Spray from a wafer spinning at up to 7,000 rpm has to be caught by a wall that a user can lift out and wash, without tools. That wall is your part.

It stands loose in a fixed bowl, 248 mm inside, with a flat floor and a 5 mm corner; the bowl's flange is 128 mm above the floor. The wafer, 200 mm across, lies 61 mm above the bowl's floor, on the same axis. Chuck and hub come off first.

At the bottom the wall carries a separate floor plate: a 0.5 mm disc of 304, 225.9 mm in diameter. Its middle is 11 mm above the bowl's floor, and it falls 3° to a drain. The joint must be tight.

Users look in from above through a 248 mm window. Photoresist, PGMEA, isopropanol and ethanol wet everything. The only loads are its own weight and handling. Plan for 150 a year, with little money for tools.

A loose wall should be light, centre itself and drain completely. I spin it from 0.5 mm 304 (0.089 m² × 4 kg/m² = 0.36 kg), weld the floor plate in and polish the whole. The diameter only grows toward the rim, so it comes off a plain mandrel.

At the wafer's level it is 240 mm inside, 20 mm clear of the wafer's edge. Outside, it stays 3.5 mm off the bowl, so it does not jam on the way out. Only the rim flares, to 247 mm. With about 0.5 mm a side it centres the liner, and it leads inward what lands on it. The rim ends 15 mm below the bowl's flange.

Below the wafer the wall narrows to 226 mm, to fit the floor plate. The ledge between the two diameters drops 5 mm over 7, so liquid runs off it. The foot is turned in by 4 mm and gives a flat ring to stand on, well inside the bowl's corner.

The model, in CadQuery:

```python
"""Liner. Catches the spray. It stands loose in the bowl, centred by its rim, and lifts out for washing once the chuck is off.

z = 0 is the foot's upper face, 0.5 mm above the bowl's floor. The levels named _Z count from the bench, 195 mm below that floor.
"""

import cadquery as cq

LINER_T = 0.5
MOUTH_R, STEP_Z, BOWL_R, LEDGE_Z, LEDGE_DROP, WELL_R = 124, 307, 120, 250, 5, 113
GUTTER_Z = 195
LINER_FOOT_R = 109
LINER_PLAY = 0.8
LINER_Z = GUTTER_Z + LINER_T


def outline(points):
    """A closed sketch; a corner (u, v, r) is rounded by r."""
    corners = [p[:2] for p in points]
    sketch = cq.Sketch().polygon(corners + corners[:1])
    for u, v, r in (p for p in points if len(p) == 3):
        sketch.vertices(cq.selectors.NearestToPointSelector((u, v, 0))).fillet(r).reset()
    return sketch


def sheet_section(points, thickness):
    """The section of a sheet that lies on the left of a line; a corner (u, v, r) is bent with that inside radius."""
    spots = [cq.Vector(*p[:2]) for p in points]
    ways = [(b - a).normalized() for a, b in zip(spots, spots[1:])]
    near, far = [], []
    for p, spot, before, after in zip(points, spots, ways[:1] + ways, ways + ways[-1:]):
        across = spot + cq.Vector(0, 0, 1).cross(before + after) * (thickness / (1 + before.dot(after)))
        left = before.cross(after).z > 0
        near.append((spot.x, spot.y, *[r + thickness * left for r in p[2:]]))
        far.append((across.x, across.y, *[r + thickness * (not left) for r in p[2:]]))
    return outline(near + far[::-1])


LINER_PROFILE = [  # the inside, from the foot to the rim; heights above the foot
    (LINER_FOOT_R, 0),
    (WELL_R, 0, 2),
    (WELL_R, LEDGE_Z - LEDGE_DROP - LINER_Z, 3),
    (BOWL_R, LEDGE_Z - LINER_Z, 4),
    (BOWL_R, STEP_Z - LINER_Z - 2, 3),
    (MOUTH_R - LINER_PLAY, STEP_Z - LINER_Z + 0.5),
]

result = (
    cq.Workplane("XZ")
    .placeSketch(sheet_section(LINER_PROFILE[::-1], LINER_T))
    .revolve(360, (0, 0, 0), (0, 1, 0))
)
```
